The skull cap of a humanoid robot's head also holds its camera. Measure from a point 8 mm behind the middle of the nodding axis, with the face toward −y. The head is 156 mm wide here, and the cap may reach 235 mm up and from y = −130 to 105. Its lower edge follows a painted band whose top edge, seen from the side, runs through (y, z) = (−35, 96), (−8, 127), (27, 144) and (120, 158). An inner frame, whose outside lies 2.9 mm under the head's surface, takes a 2.9 mm screw at each side, at (±78, −36, 114). The camera is 110 × 32 × 26 mm, with two M3 threads 45 mm apart and its cable at the back; its face sits at y = −117, z = 134 and must look 18 degrees down. A 2 mm plate with the microphones closes the brow from below at z = 119, with 2.9 mm screws at (±38, −60). The cap comes off for plugging in the camera. 100 a year.

A curved shell with a tilted box inside it would need slides in a mould, which 100 a year don't justify. Sintered PA12 makes it in one piece. Its grain is filled and sanded before the gloss paint, which would show it up.

The wall is 2.5 mm, which leaves 0.4 mm to the inner frame. The lower edge stays 0.6 mm or more off the band, so that paint and print tolerance don't make them touch.

The camera slides from the front into a pocket of 110.8 × 32.8 mm, tilted by 18 degrees. The cap thus sets the viewing angle, and no bracket is needed. A 3 mm back wall takes the two M3 screws and has a 14 mm hole for the cable. Outside, a stepped bezel with rounded edges frames the opening, 128 × 50 mm and then 118 × 40.

Two 8 mm posts grow down from the skull for the microphone plate, with 2.3 mm pilot holes for thread-forming screws. Small pads thicken the wall at the two side screws. Both lie on one line, so with them alone only friction would keep the cap from nodding about them: 0.3 degrees would bring its back edge onto the band, and turn the camera as far. A third 2.9 mm screw therefore holds the middle of its back at z = 165, through a 3.4 mm hole. The hole rises outward by 19 degrees, square to the skull, so that the screw's head seats flat. If the cap slips, the 0.25 mm of play round this screw stops the nod at 0.1 degrees, with 0.4 mm left to the band.

The designer of the inner frame is asked for a lug behind that hole: 12 mm wide, up to z = 170, 7 mm thick and 2.9 mm under the head's surface like the rest of the frame, with a 2.3 mm pilot hole in line with the cap's. The frame still ends below that hole: until it has the lug, the third screw finds no hold, and only friction keeps the cap from nodding.

CAD program (CadQuery, mm):

```python
"""Crown."""

import math
import cadquery as cq

CLEAR = {2: 2.4, 2.2: 2.6, 2.5: 2.9, 2.9: 3.4, 3: 3.4, 4: 4.5, 5: 5.5, 6: 6.6, 8: 9}
PILOT = {2.2: 1.7, 2.9: 2.3}  # for thread-forming screws in nylon
SHELL, SEAM = 2.5, 0.6
HEAD = [(-29, 30, -88, -20), (-4, 47, -103, 0), (25, 60, -104, 25), (65, 72, -104, 58), (95, 78, -108, 85), (125, 78, -110, 92), (148, 78, -112, 93), (218, 78, -112, 93)]
HEAD_DOME = 68
HEAD_POWER = 2.7  # 2 an ellipse, 3 full, 6 nearly square
JAW_FRONT = [(-125, -6), (-102, -4), (-90, 7), (-67, 51), (-35, 96), (-8, 127), (27, 144), (120, 158)]  # (y, z)
BROW = [(-130, 109), (-66, 109)]
CAMERA, CAMERA_Y, CAMERA_H, BEZEL, BEZEL_RIM = (110, 32, 26), -119, 134, (128, 50), (118, 40)
CAMERA_TILT, CAMERA_SUNK = 18, 2  # the camera looks down inside its bezel, at the hands
CROWN_SCREW = (78, -36, 114)
BACK_SCREW = (90.5, 165, 19)  # (y, z) on the skull, and the degrees by which it rises outward, square to the surface
BROW_Z = 119
BROW_SPOTS = [(-38, -60), (38, -60)]
FAR = 250


def section(z, a, front, back, mid):
    """The outline across Z at z: -a to a wide at y = mid, front to back deep."""
    edges = []
    for high in (back - mid, front - mid):
        turns = [k * math.pi / 400 for k in range(401)]
        rise = [abs(math.sin(t)) ** (2 / HEAD_POWER) if 0 < k < 400 else 0 for k, t in enumerate(turns)]
        fine = [cq.Vector(a * math.copysign(abs(math.cos(t)) ** (2 / HEAD_POWER), math.cos(t)), mid + high * r, z) for t, r in zip(turns, rise)]
        run = [0]
        for p, q in zip(fine, fine[1:]):
            run.append(run[-1] + (q - p).Length)
        points = [fine[0]]
        for k in range(1, 12):
            s = run[-1] * k / 12
            i = sum(r <= s for r in run) - 1
            points.append(fine[i] + (fine[i + 1] - fine[i]) * ((s - run[i]) / (run[i + 1] - run[i])))
        points.append(fine[-1])
        ways = [cq.Vector(0, math.copysign(run[-1] / 12, way * high), 0) for way in (1, -1)]
        edges.append(cq.Edge.makeSpline(points, tangents=ways, parameters=list(range(13)), scale=False))
    return cq.Wire.assembleEdges(edges)


def dome(row, depth):
    """Rows that close a body over depth."""
    z, a, front, back, mid = row
    return [(z - depth * (1 - math.sqrt(1 - f * f)), a * f, mid + (front - mid) * f, mid + (back - mid) * f, mid) for f in (1, 0.99, 0.97, 0.93, 0.87, 0.8, 0.7, 0.6, 0.5, 0.4, 0.3, 0.2, 0.12)]


def even(rows):
    """Rows at even steps, on curves that pass through the given ones and never overshoot them."""
    steps = [math.hypot(b[0] - a[0], max(abs(v - u) for u, v in zip(a[1:4], b[1:4]))) for a, b in zip(rows, rows[1:])]
    rates = [[(v - u) / h for u, v in zip(a, b)] for a, b, h in zip(rows, rows[1:], steps)]
    slopes = [rates[0], *([2 * p * q / (p + q) if p * q > 0 else 0 for p, q in zip(a, b)] for a, b in zip(rates, rates[1:])), rates[-1]]
    out, count = [], min(max(round(sum(steps) / 15), 12), 30)
    for i in range(count):
        s, k = i * sum(steps) / (count - 1), 0
        while k < len(steps) - 1 and s > steps[k]:
            s, k = s - steps[k], k + 1
        t, h = s / steps[k], steps[k]
        out.append([(1 + 2 * t) * (1 - t) ** 2 * a + t * (1 - t) ** 2 * h * p + t * t * (3 - 2 * t) * b + t * t * (t - 1) * h * q for a, b, p, q in zip(rows[k], rows[k + 1], slopes[k], slopes[k + 1])])
    return out


def head(wall=0):
    """The smooth head, closed by a dome. With wall: the room inside, which runs past the open end."""
    rows = [(z, a, front, back, (front + back) / 2) for z, a, front, back in HEAD]
    if wall:
        inner = []
        for k, r in enumerate(rows):
            low, high = rows[max(k - 1, 0)], rows[min(k + 1, len(rows) - 1)]
            a, front, back = (r[i] + way * wall * math.hypot(1, (high[i] - low[i]) / (high[0] - low[0])) for i, way in ((1, -1), (2, 1), (3, -1)))
            inner.append((r[0], a, front, back, r[4]))
        rows = inner
        rows[0], rows[-1] = (rows[0][0] - 1, *rows[0][1:]), (rows[-1][0] - wall, *rows[-1][1:])
    rows = rows[:-1] + dome(rows[-1], HEAD_DOME - wall)
    return cq.Workplane(obj=cq.Solid.makeLoft([section(*r) for r in even(rows)]))


def camera_window(w, h, r):
    return cq.Sketch().rect(w, h).vertices().fillet(r)


def make_crown():
    """The black skull cap, with the camera's bezel in its brow."""
    rim = [(JAW_FRONT[4][0] + 4, JAW_FRONT[4][1] + 6), *[(y - SEAM, z + SEAM) for y, z in JAW_FRONT[5:]]]
    above = (
        cq.Workplane("YZ")
        .polyline([*BROW, *rim, (120, FAR), (-130, FAR)])
        .close()
        .extrude(FAR, both=True)
        .edges(cq.selectors.BoxSelector((-1, -100, 90), (1, 100, 200)))
        .fillet(8)
    )
    cap = head().intersect(above)
    for size, r, front, blend in ((BEZEL, 14, CAMERA_Y + 2, 3), (BEZEL_RIM, 12, CAMERA_Y - 3, 1.5)):
        bezel = cq.Workplane("XZ", origin=(0, front, CAMERA_H)).placeSketch(camera_window(*size, r)).extrude(front + 60)
        cap = cap.union(bezel).faces("<Y").edges().fillet(blend)

    # the plane of the camera's back, facing out of the bezel
    tilt = math.radians(CAMERA_TILT)
    depth = CAMERA[2]
    back = cq.Plane(
        origin=(0, CAMERA_Y + CAMERA_SUNK + depth * math.cos(tilt), CAMERA_H + depth * math.sin(tilt)),
        xDir=(1, 0, 0),
        normal=(0, -math.cos(tilt), -math.sin(tilt)),
    )
    housing = (
        cq.Workplane(back)
        .workplane(offset=-3)
        .placeSketch(camera_window(CAMERA[0] + 6, CAMERA[1] + 6, 11))
        .extrude(depth + 3 + 20)
    )
    cap = cap.cut(head(SHELL).cut(housing))
    cap = cap.cut(cq.Workplane(back).placeSketch(camera_window(CAMERA[0] + 0.8, CAMERA[1] + 0.8, 9)).extrude(FAR))
    cap = cap.cut(cq.Workplane(back).pushPoints([(-22.5, 0), (22.5, 0)]).circle(CLEAR[3] / 2).extrude(-4))
    cap = cap.cut(cq.Workplane(back).circle(7).extrude(-4))

    posts = cq.Workplane("XY", origin=(0, 0, BROW_Z + 2)).pushPoints(BROW_SPOTS).circle(4).extrude(FAR - BROW_Z - 2)
    cap = cap.union(posts.intersect(head(SHELL / 2)))
    cap = cap.cut(cq.Workplane("XY", origin=(0, 0, BROW_Z)).pushPoints(BROW_SPOTS).circle(PILOT[2.9] / 2).extrude(13))

    x, y, z = CROWN_SCREW
    for s in (-1, 1):
        cap = cap.union(cq.Workplane("YZ", origin=(s * x, y, z)).circle(3.5).extrude(-s * 2.2))
    cap = cap.cut(cq.Workplane("YZ", origin=(0, y, z)).circle(CLEAR[2.9] / 2).extrude(FAR, both=True))

    y, z, rise = BACK_SCREW  # it keeps the cap from nodding about the side screws
    rise = math.radians(rise)
    outward = cq.Plane(origin=(0, y, z), xDir=(1, 0, 0), normal=(0, math.cos(rise), math.sin(rise)))
    return cap.cut(cq.Workplane(outward).circle(CLEAR[2.9] / 2).extrude(10, both=True))


result = make_crown()
```
